A 25 kg hydraulic power pack hangs by one upright face above the flat deck of a pallet truck, with its centre of mass 84 mm from that face and 260 mm above the deck, and this part joins the two and must stand shocks of 3 g. The face has two M10 threads 82 mm apart, 245 mm above the deck, and midway between them an 18 mm pipe comes straight out and turns down through a 22 mm elbow 90 mm from the face; the pack's tank stops 2 mm short of the plane of the face and 7 mm above the deck. The deck offers two M10 threads 110 mm apart, on a line 47 mm from the face on the pipe's side. The part goes on after the pipe is fitted, and 400 a year are wanted.

The tank leaves only 7 mm above the deck, so the foot can't go under the pack. It points the other way, toward the pipe, and ends 65 mm from the face, 14 mm short of the elbow.

That makes a plain L, laser-cut from 10 mm S235 and bent once with a 12 mm inner radius. It is 160 mm wide and 273 mm high. A 3 g sideways shock is 25 x 29.4 = 735 N. Acting 260 mm above the deck, it puts at most 191 N m on the foot. The pack's weight of 245 N, 131 mm from the foot's screws, adds 32 N m. The foot has 2,300 mm³ across its two holes, so the 223 N m make 97 MPa, against a yield of 235 MPa.

A 28 mm slot, open at the top, lets the bracket slide up past the fitted pipe. Its round end is centred on the pipe, between the two 11 mm screw holes. The foot's two holes lie clear of the bend, so the M10 heads sit flat. The bracket is screwed at both ends, so the pack comes out whole. It is powder-coated.

The part in build123d (millimetres):

```python
"""Pump bracket. The deck's top is at Z = 375 and the pack's face at Y = 160, with the pack toward +Y; X = 0 is midway between the screws."""

import math
from build123d import *

def shifted(points, by):
    return [(u + by[0], v + by[1]) for u, v in points]


CLEAR = {3: 3.4, 4: 4.5, 5: 5.5, 6: 6.6, 8: 9, 10: 11, 12: 13.5, 16: 17.5}
DECK_Z = 350
DECK_T = 25
DECK_TOP = DECK_Z + DECK_T
PUMP, PUMP_Z, PUMP_BRACKET_Y, PUMP_HOLES = (-580, 244), 590, 150, [(-41, 30), (41, 30)]
PUMP_FEET = [(PUMP[0] + x, 113) for x in (-55, 55)]
TOP, SIDE, END = Plane.XY, Plane.XZ, Plane.YZ  # sketch planes; their normals are +Z, -Y and +X


def outline(points):
    """A closed outline through (u, v), or (u, v, corner radius)."""
    with BuildSketch() as sketch:
        Polygon(*[p[:2] for p in points], align=None)
        for u, v, radius in (p for p in points if len(p) > 2):
            fillet(sketch.vertices().sort_by_distance((u, v, 0))[0], radius)
    return sketch.sketch


def discs(d, points=((0, 0),)):
    with BuildSketch() as sketch:
        with Locations(*points):
            Circle(d / 2)
    return sketch.sketch


def slot(length, width, at, angle=0):
    with BuildSketch() as sketch:
        with Locations(at):
            SlotOverall(length, width, rotation=angle)
    return sketch.sketch


def bent(path, t, radius):
    """The section of a folded sheet. The path runs along one face with the metal on its left; radius is the inner one, unless a corner gives its own."""
    ways = [(Vector(b[:2]) - Vector(a[:2])).normalized() for a, b in zip(path, path[1:])]
    near, far = [], []
    for p, before, after in zip(path, [ways[0], *ways], [*ways, ways[-1]]):
        q = Vector(p[:2]) + Vector(-before.Y - after.Y, before.X + after.X) * (t / (1 + before.dot(after)))
        turn, r = before.cross(after).Z, p[2] if len(p) > 2 else radius
        near.append((*p[:2], r + t * (turn > 0)) if abs(turn) > 1e-6 else p[:2])
        far.append((q.X, q.Y, r + t * (turn < 0)) if abs(turn) > 1e-6 else (q.X, q.Y))
    return outline(near + far[::-1])


def pad(on, sketch, depth, mode=Mode.ADD, taper=0):
    extrude(on * sketch, abs(depth), dir=on.z_dir * math.copysign(1, depth), taper=taper, mode=mode)


def pocket(on, sketch, depth=None):
    """Cuts to a depth along the plane's normal, or through all."""
    pad(on if depth else on.offset(-2500), sketch, depth or 5000, Mode.SUBTRACT)


def drill(on, d, points=((0, 0),), depth=None):
    pocket(on, discs(d, points), depth)


face = PUMP_BRACKET_Y + 10
with BuildPart() as part:
    pad(END.offset(-80), bent([(PUMP_BRACKET_Y - 55, DECK_TOP), (face, DECK_TOP), (face, PUMP_Z + 58)], 10, 12), 160)
    drill(SIDE, CLEAR[10], shifted(PUMP_HOLES, (0, PUMP_Z)))
    pocket(SIDE, slot(88, 28, (0, PUMP_Z + 60), 90))  # open at the top, to slide up past the pipe
    drill(TOP, CLEAR[10], shifted(PUMP_FEET, (-PUMP[0], 0)))

result = part.part
```
